- Carries the controls of a 120 V laboratory oven, on the sloping front of a console. The slope is 454 mm wide and 166 mm long, rounded edges included.
- The console has a window of 325 × 110 mm. Six M4 threads lie round it: at 0 and 150 mm to each side of its centre, 65 mm above and below.
- Rocker switch with breaker: snaps into a cut-out of 22 × 45 mm; its front is 26 × 49 mm.
- Temperature controller: snaps into 45 × 45 mm; front 48 × 48 mm.
- Over-temperature limiter: body 44 × 36 mm, held behind the panel by two M4 screws 28 mm apart. Its 8 mm reset button, midway between them, must be reachable from outside.
- Current passes switch, limiter and controller in that order.
- The panel must be earthed. The earth lead ends on an M5 × 10 aluminium weld stud on the panel's back, 75 mm left of the window's centre and 35 mm below it, seen from the front.
- Fingers press on switch and button; the air is at room temperature.
- We need 400 a year.

Three instruments have to be held over one window, and the console's rim already supports the edges. A flat plate is therefore enough: 1.5 mm aluminium 5052-H32, laser-cut without a bend and powder-coated.

At 365 × 150 mm it overlaps the window by 20 mm all round. The six screw holes are 5 mm, which gives the M4 screws 0.5 mm of play on each side, and they lie in the middle of the upper and lower overlaps.

The instruments stand from left to right in the order in which the current passes them: switch 125 mm left of the centre, limiter in the centre, controller 115 mm to the right. Every cut-out stays at least 24 mm inside the window, so no body meets the rim. The fronts of switch and controller cover their cut-outs by 2 and 1.5 mm.

The reset button gets a 10 mm hole, 1 mm clear all round, so that it can't bind when the limiter sits slightly off centre.

The plate as drawn has no earth connection, and a loose live wire could make it deadly to touch; screws through a powder-coated face are no sure earth. The M5 × 10 stud must be welded to its back before coating, with the thread and a circle of 18 mm round it masked from the powder.

CAD program (build123d, mm):

```python
"""Control panel."""

from build123d import *

SHEET = 1.2
CLEAR_4 = 5
PANEL_W, PANEL_H, PANEL_T = 365, 150, 1.5
PANEL_SCREWS = [(y, s * (PANEL_H / 2 - 10)) for s in (1, -1) for y in (-150, 0, 150)]
TAB_OFF = 6.5
SWITCH_TABS = {"L1": (-TAB_OFF, -TAB_OFF), "N1": (TAB_OFF, -TAB_OFF), "L2": (-TAB_OFF, TAB_OFF), "N2": (TAB_OFF, TAB_OFF)}
CONTROLLER = ((48, 48, 5), (45, 45), 70, {})
SWITCH = ((26, 49, 3), (22, 45), 38, SWITCH_TABS)
LIMITER_PITCH = 28
RESET_D = 8
SWITCH_AT = (-125, 0)
LIMITER_AT = (0, 0)
CONTROLLER_AT = (115, 8)
LIMITER_SCREWS = [(LIMITER_AT[0] + s * LIMITER_PITCH / 2, LIMITER_AT[1]) for s in (-1, 1)]
UP = (Align.CENTER, Align.CENTER, Align.MIN)
DOWN = (Align.CENTER, Align.CENTER, Align.MAX)


def pierce(plane, points, d, depth=SHEET, align=DOWN):
    """Round holes that go in from the plane."""
    with Locations(*[plane * Pos(p) for p in points]):
        Cylinder(d / 2, depth, align=align, mode=Mode.SUBTRACT)


with BuildPart() as panel:
    with BuildSketch():
        RectangleRounded(PANEL_W, PANEL_H, 3)
        for place, unit in ((SWITCH_AT, SWITCH), (CONTROLLER_AT, CONTROLLER)):
            with Locations(place):
                Rectangle(*unit[1], mode=Mode.SUBTRACT)
    extrude(amount=PANEL_T)
    pierce(Plane.XY, PANEL_SCREWS + LIMITER_SCREWS, CLEAR_4, PANEL_T, UP)
    pierce(Plane.XY, [LIMITER_AT], RESET_D + 2, PANEL_T, UP)

result = panel.part
```
